This part covers the sloping console of a laboratory balance and carries its six keys. x runs from the centreline, y up the slope, in mm.

- Bonded in a recess 187.6 wide, from y = -9.7 to -97.8, with a bowed front edge (radius 380). The recess depth is cut to suit.
- Switch tops stand 0.3 above the recess floor and travel 0.3. They must not be touched at rest.
- Switches at (-72, -50.5), (72, -50.5), (-45.5, -77), (-20.5, -77) and (4.5, -77), 1.6 N each. A bar 35 x 10 at (37.5, -77) takes 2 N.
- The recess floor is open 20 x 20 round the first two and 15 high round the others.
- A clear window, 120 x 35, is glued beneath at (0, -47).
- A spirit level in a 13 mm well at (80, -24) stays visible.
- Wiped with 70% ethanol. 3,000 a year.

The keys must give without gaps that hold dirt, so one flexible sheet covers them all. I take polycarbonate 0.3 mm thick, hot-formed to raise the keys and then trimmed by a router.

The switch tops stand 0.3 mm above the seat, so a flat foil would press on them. Each key is raised 0.5 mm, which leaves 0.2 mm of play. The raised sides slope at 45°, so the sheet is not drawn down a steep wall.

All keys are 12 mm high. The two lone ones are 12.5 mm wide, inside their 20 mm openings, so flat foil is left round them to flex. The three in the row are 22 mm wide and the one over the bar is 38 mm.

The display opening is 115 x 30 mm, which leaves a 2.5 mm glue lap on the window all round. A 14 mm hole keeps the level in view. The outline is 0.3 mm smaller than the recess on every side.

The model, in CadQuery:

```python
"""Keypad."""

import cadquery as cq

FOIL_T, EMBOSS, KEY_H = 0.3, 0.5, 12
KEYPAD_X, KEYPAD_TOP, KEYPAD_FRONT, KEYPAD_BOW = 93.5, -10, -97.5, 380
WINDOW_W = 115
WINDOW_H = 30
WINDOW_Y = -47
KEYS = {"on": (-72, -50.5, 12.5), "cal": (-45.5, -77, 22), "mode": (-20.5, -77, 22), "menu": (4.5, -77, 22),
        "tare": (37.5, -77, 38), "print": (72, -50.5, 12.5)}  # x, y, width
LEVEL_AT = (80, -24)
LEVEL_D = 13


def rounded_rect(w, h, r):
    return cq.Sketch().rect(w, h).vertices().fillet(r)


def keypad_blank():
    corner = KEYPAD_FRONT + KEYPAD_BOW - (KEYPAD_BOW ** 2 - KEYPAD_X ** 2) ** 0.5
    return (
        cq.Workplane("XY")
        .moveTo(KEYPAD_X, corner)
        .lineTo(KEYPAD_X, KEYPAD_TOP)
        .lineTo(-KEYPAD_X, KEYPAD_TOP)
        .lineTo(-KEYPAD_X, corner)
        .threePointArc((0, KEYPAD_FRONT), (KEYPAD_X, corner))
        .close()
        .extrude(FOIL_T)
        .edges("|Z").edges("<Y").fillet(28)
        .edges("|Z").edges(">Y").fillet(15)
    )


def key_pillows(z):
    pillows = cq.Workplane("XY")
    for x, y, w in KEYS.values():
        pillow = (
            cq.Workplane("XY", origin=(x, y, z))
            .placeSketch(rounded_rect(w, KEY_H, 1.5))
            .extrude(EMBOSS, taper=45)
        )
        pillows = pillows.add(pillow)
    return pillows.combine()


window = (
    cq.Workplane("XY", origin=(0, WINDOW_Y, 0))
    .placeSketch(rounded_rect(WINDOW_W, WINDOW_H, 3))
    .extrude(FOIL_T)
)
level_hole = cq.Workplane("XY").moveTo(*LEVEL_AT).circle(LEVEL_D / 2 + 0.5).extrude(FOIL_T)

result = (
    keypad_blank()
    .cut(window)
    .cut(level_hole)
    .union(key_pillows(FOIL_T))
    .cut(key_pillows(0))
)
```
